- Four links in each switchgear frame turn the travel of two pushers into that of two shutters, which cover live contacts. 12,000 a year.
- Datum: the level midway between the shutters, and the upright plane in which the shutters' pins move.
- Pusher's pin: 7 mm off that level. It starts 21.15 mm in front of the plane and moves 50 mm further forward.
- Shutter's pin: starts 84.15 mm off the level and must come 40.6 mm nearer.
- Both pins are 4 mm studs. Under their heads 2.6 mm is free for the link.
- Shut, the two shutters lap by 2 mm, and play in the links must not open a gap.
- Load: each pusher's spring gives 26 N, shared by two links unless a shutter sticks. Then one link takes 98 N of tension.
- Dry indoor air, no upkeep.

The pins' starting places fix the pitch: √(21.15² + 77.15²) = 80 mm. After the pusher's 50 mm, √(80² − 71.15²) leaves 36.6 mm of height, so the shutter has moved the 40.6 mm asked for.

The link is a flat bar with round ends, 2 mm thick and 10.4 mm wide. It runs with 0.6 mm of side play under the studs' heads. Strength decides nothing here: 98 N on (10.4 − 4.2) × 2 = 12.4 mm² is 8 MPa.

Play matters more. Holes of 4.2 mm on 4 mm studs let the link give 0.2 mm in all. Near the shut end that moves a shutter by 0.2 × 80 / 36.6 = 0.44 mm, so two shutters lose 0.9 of their 2 mm lap.

A compound die pierces both holes and blanks the outline in one stroke, so the tool itself holds the pitch. 12,000 a year pay for it. Galvanised strip needs no plating afterwards; tumbling takes off the burrs.

CAD program (CadQuery, mm):

```python
"""Shutter link, lying along Y. The origin is the pusher's pin, not the brief's datum; the shutter's pin is at +Y, and the thickness runs to +X."""

import cadquery as cq

SHUTTER_LINK = 80
POST_D = 4

result = (
    cq.Workplane("YZ")
    .center(SHUTTER_LINK / 2, 0)
    .slot2D(SHUTTER_LINK + 10.4, 10.4)
    .extrude(2)
    .cut(
        cq.Workplane("YZ")
        .pushPoints([(0, 0), (SHUTTER_LINK, 0)])
        .circle((POST_D + 0.2) / 2)
        .extrude(2)
    )
)
```
